Jaw 1 of a three-jaw chuck grips bars of 3 to 28 mm and, put in reversed, discs of 30 to 50 mm, with 500 N and centred within 0.15 mm. From the middle of the chuck's face, z up, its guide is 10 mm wide, narrowed to 6 mm by ribs from z -1.2 to -5.5, with a floor at z -10.5; below, a scroll's spiral land, 2.2 mm wide with 5 mm pitch, runs from 15.5 to 27 mm radius between z -10.2 and -8, and crosses this jaw's centre line 17.1 mm out when the chuck is closed. The other two jaws close beside it at 120° and must not be confused with it; it travels 16 mm, may stand 25 mm above the face, works in chips and oil, and is needed 1,500 times a year.

The jaw must mesh with one spiral facing either way, so its teeth are oval: both flanks bulge at 14.4 mm radius, that of the spiral's tightest inner edge. They are 2.7 mm thick, which leaves 0.1 mm of play round the land, and are placed from the land's 17.1 mm crossing, so this jaw closes on centre. Five teeth keep at least two in the spiral on bars up to 28 mm. The jaw is milled from 42CrMo4, then hardened and ground, as its teeth and gripping faces wear. It is 9.9 mm wide in the 10 mm guide, and its 5.5 mm neck clears the ribs, so the wide faces do the guiding. The nose is a 120° wedge, which lets three jaws close together, blunted to a narrow flat for bars. Steps at 1.5 and 6 mm above the face seat discs when the jaw is reversed, and the walls that grip them are undercut by 1 mm to clear the disc's edge. One dot identifies it.

The model, in build123d:

```python
"""Jaw 1."""

import math
from build123d import *

PLAY = 0.05
CHUCK_D = 63
CHUCK_ANGLE = 6
SCROLL_Z = -8
GUIDE_W = 10
RIB_TOP = -1.2
RIB_BOTTOM = -5.5
RING_ANGLE = -109
DOT_D = 2
DOT_H = 0.3
DOT_STEP = 3
JAW_DOT = (13, 3)
SPIRAL_PITCH = 5
SPIRAL_R = 15.5
LAND_W = 2.2
JAW_NOSE, JAW_STEPS, JAW_RELIEF_W, JAW_RELIEF_H = 0.5, [(28.5, 1.5), (18, 6), (8.5, 11)], 1, 2
JAW_TOOTH_H = 2
JAW_TOOTH_PLAY = 0.1
JAW_NECK = 5.5
JAW_W, JAW_FOOT = GUIDE_W - 2 * PLAY, SCROLL_Z + 0.1
LEAN = SPIRAL_PITCH / (2 * math.pi)  # the spiral's centres of curvature lie so far beside a jaw's middle
TOOTH_R = SPIRAL_R - LAND_W / 2  # oval teeth at the spiral's smallest radius, so that the jaws also go in reversed


def jaw_teeth(number):
    """Inner and outer flank of each tooth on the jaw's middle line; each jaw's first tooth is a third of a pitch further out, so they go in 1, 2, 3."""
    land = SPIRAL_R + SPIRAL_PITCH * (CHUCK_ANGLE + 120 * (number - 1) - RING_ANGLE) / 360
    gap = (LAND_W + JAW_TOOTH_PLAY) / 2
    starts = [land + gap + k * SPIRAL_PITCH for k in range(-3, 4)]
    return [(x, x + SPIRAL_PITCH - 2 * gap) for x in starts if x < JAW_STEPS[0][0] - 2]


def jaw_dots(number):
    return [Pos(JAW_DOT[0] - k * DOT_STEP, -JAW_W / 2, JAW_DOT[1]) * Rot(X=90) for k in range(number)]


def jaw_outline(radius):
    with BuildSketch() as outline:
        flank = JAW_W / 2 / math.tan(math.radians(60))
        land = JAW_NOSE * math.tan(math.radians(60))
        Polygon((JAW_NOSE, land), (JAW_NOSE, -land), (flank, -JAW_W / 2), (radius, -JAW_W / 2), (radius, JAW_W / 2), (flank, JAW_W / 2), align=None)
        Circle(radius, mode=Mode.INTERSECT)
    return outline.sketch


number = 1

with BuildPart() as jaw:
    with BuildSketch(Plane.XY.offset(JAW_FOOT)):
        for inner, outer in jaw_teeth(number):
            with BuildSketch(mode=Mode.PRIVATE) as tooth:
                add(jaw_outline(JAW_STEPS[0][0]))
                for centre in ((outer - TOOTH_R, LEAN), (inner + TOOTH_R, -LEAN)):
                    with Locations(centre):
                        Circle(math.hypot(TOOTH_R, LEAN), mode=Mode.INTERSECT)
            add(tooth.sketch)
    extrude(amount=-JAW_TOOTH_H)
    floor = JAW_FOOT
    for radius, top in JAW_STEPS:
        relief = JAW_RELIEF_H if floor > 0 else 0
        extrude(Pos(Z=floor) * jaw_outline(radius - JAW_RELIEF_W), amount=top - floor)
        extrude(Pos(Z=floor + relief) * jaw_outline(radius), amount=top - floor - relief)
        floor = top
    with Locations(*[(0, side * (JAW_NECK + GUIDE_W) / 2, (RIB_TOP + RIB_BOTTOM) / 2) for side in (-1, 1)]):
        Box(CHUCK_D, GUIDE_W, RIB_TOP - RIB_BOTTOM + PLAY, mode=Mode.SUBTRACT)
    with Locations(*jaw_dots(number)):
        Hole(DOT_D / 2, DOT_H)

result = jaw.part
```
